Pupils press terminals and push a computer card into a controller board; this part holds the board and covers its underside. The board measures 89.5 x 57 x 1.6 mm with 3 mm corners. Count x from its left short edge, y from its centreline and z from its top face. Screws of 2.5 x 8 mm pass through it at x = 3.4, y = ±25.2 and at x = 67.7, y = ±10.3. Terminals line both long edges up to x = 70, and a card socket reaches from 78 to 92, past the board's end; a thumb may press on either with 20 N. Solder tails reach z = -3.2, the legs of two LEDs z = -4, and small parts cover the underside. Two flat foam pads, 20 x 50 mm, stick the part to a plate at x = 26 and x = 77. Dry classroom use; 10,000 a year.

An open ABS box, moulded with its parting at the rim, does this with no slides. The walls are 1.7 mm thick with 1 degree of draft, and stand 0.3 mm off the board all round. The rim stops 0.3 mm below the board's top, so the card socket can overhang it.

Four bosses take the screws in 2.05 mm pilot holes. The two near the corners are run into the walls by fillings that reach 0.3 mm past the rim's inner face, and so end at least 0.36 mm inside the tray's rounded corners. At 0.8 mm they would break out through those corners, by 0.35 mm at the foot and 0.05 mm at the top, and catch in the mould. Screws alone would leave the board's long edges free to bend under a thumb, so eight ribs, 1.2 mm thick at the foot, carry those edges at x = 17, 41, 64 and 83; the last pair lies under the card socket. The ribs stay outside y = 26, clear of the terminals' solder tails at y = 22.

The tray is 11.5 mm tall and leaves 8.5 mm under the board. Its underside is flat for the foam pads.

CAD program (CadQuery, mm):

```python
"""Tray."""

import math
import cadquery as cq

DRAFT, FINE_DRAFT = 1, 0.5
BOARD_L, BOARD_W, BOARD_T, BOARD_R = 89.5, 57, 1.6, 3
BOARD_HOLES = [(x, side * y) for x, y in ((3.4, 25.2), (67.7, 10.3)) for side in (-1, 1)]
BOARD_SCREW = (2.5, 8)
TRAY_GAP, TRAY_WALL, TRAY_H, TRAY_SUNK, TRAY_BOSS_D, TRAY_END_R = 0.3, 1.7, 11.5, 0.3, 5.2, 1.2
TRAY_RIB_X, TRAY_RIB_T = (17, 41, 64, 83), 1.1
TRAY_FLOOR_Z = -TRAY_SUNK - TRAY_H


def post(d, z0, z1, at, draft):
    """Round bosses or holes of diameter d at z0, to z1; they narrow by the draft."""
    height = abs(z1 - z0)
    cone = cq.Solid.makeCone(
        d / 2,
        d / 2 - height * math.tan(math.radians(draft)),
        height,
        cq.Vector(0, 0, 0),
        cq.Vector(0, 0, 1 if z1 > z0 else -1),
    )
    return cq.Workplane("XY", origin=(0, 0, z0)).pushPoints(at).eachpoint(lambda loc: cone.moved(loc), True)


def lead_in(d, z, way, at, size=0.3):
    """A chamfer at the mouth of a bore that runs from z along way."""
    return post(d + 2 * size, z, z + way * size, at, 45)


def tray_body(margin, z):
    """The board's outline grown by margin, drafted from the rim down to z; round at the left end, x = 0, and nearly square at the card socket's."""
    sections = []
    for height in (-TRAY_SUNK, z):
        grown = margin + (height + TRAY_SUNK) * math.tan(math.radians(DRAFT))
        section = (
            cq.Sketch()
            .rect(BOARD_L + 2 * grown, BOARD_W + 2 * grown)
            .vertices("<X")
            .fillet(BOARD_R + grown)
            .reset()
            .vertices(">X")
            .fillet(TRAY_END_R)
            .reset()
        )
        sections.append(section.moved(cq.Location(cq.Vector(0, 0, height))))
    return cq.Workplane("XY", origin=(BOARD_L / 2, 0, 0)).placeSketch(*sections).loft(ruled=True)


x0, y, floor = -TRAY_GAP, BOARD_W / 2 + TRAY_GAP, TRAY_FLOOR_Z + TRAY_WALL
corner = BOARD_HOLES[1]

tray = (
    tray_body(TRAY_GAP + TRAY_WALL, TRAY_FLOOR_Z)
    .faces("<Z")
    .edges()
    .fillet(TRAY_END_R - 0.2)
    .cut(tray_body(TRAY_GAP, floor))
    .union(post(TRAY_BOSS_D + 0.3, floor, -BOARD_T, BOARD_HOLES, DRAFT))
)

# a filling runs the corner boss into the walls, and stops short of the tray's rounded outside
filling_x, filling_y = (x0 - 0.3 + corner[0]) / 2, (corner[1] + y + 0.3) / 2
filling = (
    cq.Sketch()
    .push([(filling_x, -filling_y), (filling_x, filling_y)])
    .rect(corner[0] - x0 + 0.3, y + 0.3 - corner[1])
    .reset()
    .vertices()
    .fillet(1.5)
    .reset()
)
tray = tray.union(
    cq.Workplane("XY", origin=(0, 0, floor)).placeSketch(filling).extrude(-BOARD_T - floor, taper=DRAFT)
)

# ribs that carry the board's edges under the terminals and the socket
tray = tray.union(
    cq.Workplane("XY", origin=(0, 0, floor))
    .pushPoints([(x, side * (y - 1.1)) for side in (-1, 1) for x in TRAY_RIB_X])
    .rect(TRAY_RIB_T + 2 * 0.07, 2.8 + 0.6)
    .extrude(-BOARD_T - floor, taper=FINE_DRAFT)
)

tray = tray.cut(post(0.8 * BOARD_SCREW[0] + 0.05, -BOARD_T, floor + 0.4, BOARD_HOLES, FINE_DRAFT))
tray = tray.cut(lead_in(0.8 * BOARD_SCREW[0], -BOARD_T, -1, BOARD_HOLES))

result = tray
```
